- Rear service panel of an outdoor delivery robot. Mechanics take it off to reach fuses and an emergency latch lever; passers-by must not.
- Coordinates in mm: x to the rear from the middle axle, z up from the floor, y from the centre line.
- It fills the space between flank rims at y ±156, a skirt edge at z 232 and a dark panel that starts at z 445.
- Side profile (x, z): (292, 217), (337, 262), (350, 305), (357, 375), (359, 443). The panel above stands 1 outside it at the sides and 11 in the middle.
- Four metal blocks behind it, at y ±132 near z 286 and z 420, have M4 threads square to its face.
- It carries a 22 mm stop button (y 0, z 402), a 22 mm main switch (y -56, z 350), a 16 mm charge socket (y 56, z 350) and two sensors in 16.3 mm rubber sleeves (y ±85, z 295).
- The stop button is pressed by hand, with about 50 N.
- Rain, -10 to 40 °C. White. 100 a year.

This panel comes off often, so it is screwed where a fixed panel could be bonded. It is vacuum formed from 3 mm ABS, painted white, and trimmed 0.5 mm short of its neighbours, level at top and bottom and upright at the sides. The lower cut crosses the sloping sheet at about 45°, so its sharp inner edge must be broken.

Four security screws pass through 7 mm holes. Around an M4 screw that leaves 1.5 mm each way. The panel grows only about 0.35 mm a side more than an aluminium frame over 40 K, so the rest takes up forming tolerance. Thick washers cover the holes.

The ports are 22.5 mm for button and switch, 16.5 mm for the socket and 16 mm for the sensor sleeves, which are squeezed in. Each is drilled square to the curved face, so that collars and nuts seat flat.

The lower edge curls inward with the profile and, with the 10 mm crown, stiffens the sheet behind the stop button. How far it gives under 50 N is to be tested.

CAD program (FreeCAD, mm):

```python
"""Tail. The service panel: four screws free it from outside, and behind it lie the fuses and the latch's emergency lever"""

import math
import FreeCAD as App
import Part
from FreeCAD import Vector

SIDES = (-1, 1)
PROFILE = [(-205, 153), (-262, 157), (-297, 174), (-322, 207), (-338, 246), (-342, 290), (-335, 360), (-323, 435), (-306, 496), (-282, 531),
           (-245, 551), (-172, 566), (-80, 577), (38, 584), (158, 587), (213, 585), (255, 574), (293, 551), (329, 514), (351, 478), (359, 443),
           (357, 375), (350, 305), (337, 262), (292, 217), (242, 187), (187, 168), (110, 157), (0, 153), (-100, 152)]
RIM_Y = 156
SEAM = 0.5
BAND_Y, BAND_PROUD, BAND_CROWN = RIM_Y - SEAM, 1, 10
PANEL_WALL = 3
REAR_GLASS_Z = 445
SONAR_HOLE = 16
END_SONARS, END_SONAR_Y = [(-342, 290), (348, 295)], 85
SKIRT_TOP = 232
TAIL_PORTS = {"Stop button": ((358, 402), 0, 22.5), "Main switch": ((355, 350), -56, 22.5), "Charge socket": ((355, 350), 56, 16.5)}  # spot, y, hole
FLOAT_HOLE = 7
PLATE_Y = 134
PLATE_T = 8
PLATE_OUT = PLATE_Y + PLATE_T
BOND = 0.15
CLEAT = (12, 20, 22, 16)
CLEAT_MITRE = 6.2
CLEATS = {"Nose": [(-340, 262), (-337, 340)], "Visor": [(-331, 390), (-270, 540)], "Rear glass": [(247, 577), (354, 466)], "Tail": [(359, 420), (346, 286)]}


def slope(angle):
    return math.tan(math.radians(angle))


def port(at, out, d):
    """A hole square through a wall, at one of its tangent planes."""
    way = Vector(out).normalize()
    return Part.makeCylinder(d / 2, 9, at - way * 6, way)


curve = Part.BSplineCurve()
curve.interpolate(Points=[Vector(x, 0, z) for x, z in PROFILE], PeriodicFlag=True)
profile = curve.toShape()


def on_profile(t):
    """A point of the side profile, and the way out from it."""
    u = profile.getParameterByLength(t * profile.Length)
    way = profile.tangentAt(u)
    return profile.valueAt(u), Vector(-way.z, 0, way.x)


stations = [on_profile(k / 60) for k in range(60)]


def ring(y, proud):
    """The side profile at y, grown by proud."""
    points = [at + out * proud + Vector(0, y, 0) for at, out in stations]
    spline = Part.BSplineCurve()
    spline.interpolate(Points=points, PeriodicFlag=True, Parameters=[float(k) for k in range(len(points) + 1)])
    return Part.Wire([spline.toShape()])


def band_proud(y, depth=0):
    return BAND_PROUD + BAND_CROWN * (1 - (y / BAND_Y) ** 2) - depth


def band_body(depth):
    """The crowned band between the flanks: nose, roof and tail."""
    return Part.makeLoft([ring(y, band_proud(y, depth)) for y in (-180 - depth, 0, 180 + depth)], True)


def along_profile(x, z):
    """How far round the profile its nearest point to (x, z) lies."""
    spot = Vector(x, 0, z)
    t = min(range(len(stations)), key=lambda k: (stations[k][0] - spot).Length) / len(stations)
    for _ in range(3):
        at, out = on_profile(t)
        t = (t + (spot - at).dot(Vector(out.z, 0, -out.x)) / profile.Length) % 1
    return t


def band_plane(t, y, depth=0):
    """The tangent plane of the band: a point of it, and the way out."""
    at, out = on_profile(t)
    return at + out * band_proud(y, depth) + Vector(0, y, 0), out + Vector(0, 2 * BAND_CROWN * y / BAND_Y**2, 0)


def on_band(spot, y):
    return band_plane(along_profile(*spot), y)


def band_panel(x0, x1, z0, z1, y=BAND_Y):
    panel = Part.makeBox(x1 - x0, 2 * y, z1 - z0, Vector(x0, -y, z0))
    return panel.common(band_body(0)).cut(band_body(PANEL_WALL))


def end_sonars(end):
    return [on_band(END_SONARS[end], side * END_SONAR_Y) for side in SIDES]


def tail_screws():
    return [cleat_screw(spot, side) for spot in CLEATS["Tail"] for side in SIDES]


def cleat_screw(spot, side):
    """A cleat lies against a wall, and spans a short chord of its panel's inside. Its screw is square to its mitred top."""
    t, half, y = along_profile(*spot), CLEAT[0] / 2 / profile.Length, side * (PLATE_OUT - CLEAT[1] / 2)
    a, b = (band_plane(t + way * half, y, PANEL_WALL + 0.06)[0] for way in SIDES)
    out = (b - a).cross(Vector(0, 1, 0)).normalize()
    way = (out + Vector(0, side * slope(CLEAT_MITRE), 0)).normalize()
    return (a + b) * 0.5 + way * (PANEL_WALL + BOND), way


tail = band_panel(0, 400, SKIRT_TOP + SEAM, REAR_GLASS_Z - SEAM)
holes = [port(at, out, SONAR_HOLE) for at, out in end_sonars(1)]
holes += [port(at, out, FLOAT_HOLE) for at, out in tail_screws()]
for spot, y, d in TAIL_PORTS.values():
    holes.append(port(*on_band(spot, y), d))
for hole in holes:
    tail = tail.cut(hole)

result = tail
Part.show(result)
```
